Six of these windings drive a 22-pole motor, 60,000 a year; each serves four neighbouring teeth, 15 degrees apart, and two in series make a phase of a star that must run free at 2,180 rpm on 12 V and hold 0.95 A rms at standstill. A coated tooth is 1.7 mm wide and 6.2 mm tall, with room for wire from 11.6 to 16.7 mm from the axis, up to the midline of the slot; its flux has a fundamental of about 13.4 µWb, and neighbouring teeth need opposite senses. Both ends enter a board below the core, whose underside is 5.3 mm under the core's middle, at radius 16.5 mm and 3.5 degrees, and radius 16.0 mm and 49.8 degrees, from the first tooth's centreline.

The free speed sets the turns. 12 V at 2,180 rpm is 0.0526 V s; divided by √3 × 8 teeth × 11 pole pairs × 13.4 µWb × 0.958 for their spread, that asks for about 27 turns a tooth.

I take 26.5. The half turn makes an odd number of passes through the slots, so the wire crosses to the next tooth already running in the other sense. Four teeth give an even total, which brings both ends out on the board's side.

The wire is 0.28 mm enamelled copper in two layers: 14.5 turns from shoe to root, then 12 back outward. At 0.95 A it carries 15 A/mm², which relies on the core to take heat away. The second layer ends 1.5 mm from the tooth's centreline, just inside the slot's midline at its narrow end.

One unbroken wire leaves only two ends to solder. It is wound directly on the core and varnished, and the ends stand 0.5 mm through the board.

The part in CadQuery (millimetres):

```python
"""Stator coil."""

import cadquery as cq

TEETH = 24
STATOR_Z = 6.8
SHEET_T = 0.2
SHEETS = 30
TOOTH_W = 1.5
COAT_T = 0.1  # epoxy on the end faces and in the slots
STACK_H = SHEETS * SHEET_T
STACK_MIDDLE = STATOR_Z + STACK_H / 2
TOOTH_ANGLE = 360 / TEETH
GROUP_TEETH = 4
WIRE_D = 0.28  # the copper; like other coats, its enamel is left out
TURN_PITCH = WIRE_D + 0.04  # close wound, enamel to enamel
INNER_TURNS, OUTER_TURNS = 14.5, 12  # from the shoe to the root, and back
INNER_START, OUTER_START = 16.5, 12.3  # from the axis
LINK_BEND_R = 1  # where the wire crosses to the next tooth
TAIL_OUT = 0.5  # a group's two ends stand this far out under the board
INNER_HALF_W = TOOTH_W / 2 + COAT_T + TURN_PITCH / 2
OUTER_HALF_W = INNER_HALF_W + TURN_PITCH
COIL_OVERHANG = OUTER_HALF_W + TURN_PITCH / 2  # beyond each face of the stack
BOARD_T = 0.8
BOARD_Z = STATOR_Z - COIL_OVERHANG - BOARD_T
START, FINISH = 0, -1  # a group's two ends
UP = cq.Vector(0, 0, 1)


def coil_legs():
    """Each pass of a group's wire through a slot, in order, up and down in turn: its place, and how high its layer's end turns rise.
    A tooth takes an odd number of passes, so the next one is wound in the other sense."""
    layers = ((INNER_START, -1, INNER_HALF_W, INNER_TURNS), (OUTER_START, 1, OUTER_HALF_W, OUTER_TURNS))
    passes = [(start + way * k * TURN_PITCH / 2, half) for start, way, half, turns in layers for k in range(round(2 * turns))]
    teeth = [cq.Plane.XY().rotated((0, 0, tooth * TOOTH_ANGLE)) for tooth in range(GROUP_TEETH)]
    return [(tooth.toWorldCoords((along, (-1) ** k * half)), half)
            for tooth in teeth for k, (along, half) in enumerate(passes)]


def coil_path():
    """The wire's centre line, from start to finish: each pass, and the end turn or link that leads to the next."""
    legs, tail = coil_legs(), UP * (BOARD_Z - TAIL_OUT - STACK_MIDDLE)
    edges, at = [], legs[START][0] + tail
    for k, ((leg, rise), (next_leg, next_rise)) in enumerate(zip(legs, legs[1:])):
        way, across = UP * (-1) ** k, (next_leg - leg).normalized()
        link = (k + 1) % (len(legs) // GROUP_TEETH) == 0
        radius = LINK_BEND_R if link else (next_leg - leg).Length / 2
        start, end = (place + way * (STACK_H / 2 + max(rise, next_rise) - radius) for place in (leg, next_leg))
        edges.append(cq.Edge.makeLine(at, start))
        if link:
            first, second = start + (way + across) * radius, end + (way - across) * radius
            edges += [cq.Edge.makeTangentArc(start, way, first), cq.Edge.makeLine(first, second), cq.Edge.makeTangentArc(second, across, end)]
        else:
            edges.append(cq.Edge.makeTangentArc(start, way, end))
        at = end
    return [*edges, cq.Edge.makeLine(at, legs[FINISH][0] + tail)]


# One wire round four neighbouring teeth, the first on +x; origin in the middle of the stack
path = coil_path()
result = (
    cq.Workplane("XY", origin=path[START].startPoint().toTuple())
    .circle(WIRE_D / 2)
    .sweep(cq.Wire.assembleEdges(path), transition="transformed", clean=False)
)
```
